Eight pairs of plugs sit on the side of the robot's elbow and need protecting from spatter, knocks and snagging.

Datum: the elbow axis, x backwards, z up; heights are from the machined face the cover stands on. That face runs from x = −266 to −140 and from z = 106 to 250; its lower front corner is cut off from (−266, 128) to (−200, 106). A cable clamp stands on its lower end and reaches z = 116. The face has M4 threads, 10 mm deep, at (−257.5, 170), (−236, 241.5), (−170, 241.5), (−148.5, 205), (−148.5, 135) and (−235.5, 127).

The plugs fill x = −227 to −177, z = 171 to 231, and stand 53 mm high. Cables of 22, 17 and 8 mm enter from below between x = −206 and −155, up to 50 mm high. The 17 and 8 mm ones and some thin leads go out at the rear between z = 152 and 189, up to 34 mm high. An electrician removes the cover to change any motor from the elbow outwards. 400 a year.

Hot spatter and knocks speak against a thin plastic lid, so this is a sand-cast A356 shell, 62 mm high with a 4.5 mm wall. That leaves 57.5 mm inside, 4.5 mm above the plugs. The outer edge is rounded 14 mm and the inner one 10 mm, which keeps the wall even and gives cables nothing to catch on.

The lower edge is at z = 118, 2 mm above the clamp, so the cover comes off with the clamp in place.

Both cable openings are milled through to the rim. They are open-sided, so the cover lifts away over cables that stay connected. The lower one is 58 mm wide and 54 mm high, the rear one 43 mm wide and 36 mm high. The rear one runs from z = 149 to 192, 3 mm past the leads at each end; if it ended at 189, the topmost lead would lie against its edge. The edges of both are rounded 1.5 mm, because square milled ones can chafe through a lead.

Six screw pillars stand inside the wall. The heads sit 22 mm above the rim, at the bottom of 7.6 mm wells, so M4 × 30 screws reach 8 mm into the threads. Heads on the roof would need screws about 70 mm long.

CAD program (FreeCAD, mm):

```python
"""Elbow cable cover."""

import math
import FreeCAD as App
import Part
from FreeCAD import Vector

CLEAR = {3: 3.4, 4: 4.5, 5: 5.5, 6: 6.6, 8: 9, 10: 11, 12: 13.5}  # ISO 273 medium
DRAFT = 1.5
PARTING = -2
X, Y, Z = Vector(1, 0, 0), Vector(0, 1, 0), Vector(0, 0, 1)


def polar(r, angle, at=(0, 0)):
    return at[0] + r * math.cos(angle), at[1] + r * math.sin(angle)


def corners(*points):
    """A convex outline from its corners (x, z, radius), anticlockwise, as arcs (x, z, radius, start angle, end angle)."""
    chain = []
    for before, (u, v, r), after in zip(points[-1:] + points[:-1], points, points[1:] + points[:1]):
        come, go = math.atan2(v - before[1], u - before[0]), math.atan2(after[1] - v, after[0] - u)
        turn = (go - come + math.pi) % math.tau - math.pi
        centre = polar(r / math.cos(turn / 2), come + turn / 2 + math.pi / 2, (u, v))
        chain.append((*centre, r, come - math.pi / 2, come - math.pi / 2 + turn))
    return chain


def inset(outline, by):
    return [(u, v, r - by, start, end) for u, v, r, start, end in outline]


CLAMP = (76, 31, 12)
ELBOW_CLAMP = (-180, 110)  # x and z of the cable clamp's screws, so far from the elbow axis that the cables have room to turn beside the folded arm
CABLE_COVER_H, CABLE_COVER_FOOT = 62, ELBOW_CLAMP[1] + CLAMP[2] / 2 + 2  # the cover ends short of its pad, on which the clamp stands
CABLE_COVER = corners((-266, 128, 30), (-236, CABLE_COVER_FOOT, 40), (-140, CABLE_COVER_FOOT, 18), (-140, 250, 30), (-266, 250, 30))
CABLE_COVER_SCREWS = [(-257.5, 170), (-236, 241.5), (-170, 241.5), (-148.5, 205), (-148.5, 135), (-235.5, 127)]
NOTCH_EDGE = 1.5  # rounded on both cable openings, so that they don't chafe the leads


def sketch(level, outline):
    """The wire of an outline of arcs and tangents, square to Y."""
    spans = []
    for u, v, r, start, end in outline:
        spots = [polar(r, angle, (u, v)) for angle in (start, (start + end) / 2, end)]
        spans.append([Vector(x, level, z) for x, z in spots])
    edges = []
    for span, onward in zip(spans, spans[1:] + spans[:1]):
        edges.append(Part.Arc(*span).toShape())
        edges.append(Part.LineSegment(span[2], onward[0]).toShape())
    return Part.Wire(edges)


def drafted(outline, end, edge):
    """A body that narrows from its outline at the parting toward its end, where its edge is rounded."""
    narrowed = inset(outline, (end - PARTING) * math.tan(math.radians(DRAFT)))
    body = Part.makeLoft([sketch(PARTING, outline), sketch(end, narrowed)], True, True)
    return body.makeFillet(edge, [e for e in body.Edges if all(abs(v.Y - end) < 1e-3 for v in e.Vertexes)])


def runs_along(edge, axis):
    ends = edge.Vertexes
    return (ends[-1].Point - ends[0].Point).cross(axis).Length < 1e-3


def cable_cover_room():
    room = drafted(inset(CABLE_COVER, 4.5), CABLE_COVER_H - 4.5, 10)
    height = CABLE_COVER_H - PARTING
    bosses = []
    for x, z in CABLE_COVER_SCREWS:
        base = Vector(x, PARTING, z)
        boss = Part.makeCone(7.5, 7.5 + height * math.tan(math.radians(1.2)), height, base, Y)
        # the seam of each boss is turned outward, into the wall
        boss.rotate(base, Y, math.degrees(math.atan2(x + 203, z - 184)))
        bosses.append(boss)
    return room.cut(bosses)


def cut_notch(cover, notch, way, corner):
    """Cuts an opening with round corners through the wall and rounds its edges inside and outside."""
    notch = notch.makeFillet(corner, [e for e in notch.Edges if runs_along(e, way)])
    cover = cover.cut(notch).removeSplitter()
    near = notch.BoundBox
    near.enlarge(0.1)
    edges = [e for e in cover.Edges
             if near.isInside(e.BoundBox)
             and not runs_along(e, way)
             and e.CenterOfMass.y > 0.1]  # all but the edges on the rim
    return cover.makeFillet(NOTCH_EDGE, edges)


cover = drafted(CABLE_COVER, CABLE_COVER_H, 14)

# rim
cover = cover.cut(Part.makeBox(140, 3, 140, Vector(-273, -3, 114)))
cover = cover.cut(cable_cover_room())

# screws
drills = []
for x, z in CABLE_COVER_SCREWS:
    drills.append(Part.makeCylinder(CLEAR[4] / 2, CABLE_COVER_H + 2, Vector(x, -1, z), Y))
    drills.append(Part.makeCylinder(7.6 / 2, CABLE_COVER_H - 22 + 1, Vector(x, 22, z), Y))
cover = cover.cut(drills).removeSplitter()

# feeder notch
cover = cut_notch(cover, Part.makeBox(10.5, 48, 43, Vector(-149, -12, 149)), X, 5)

# harness notch
cover = cut_notch(cover, Part.makeBox(58, 66, 10.5, Vector(ELBOW_CLAMP[0] - 30, -12, CABLE_COVER_FOOT + 9 - 10.5)), Z, 10)

result = cover
Part.show(result)
```
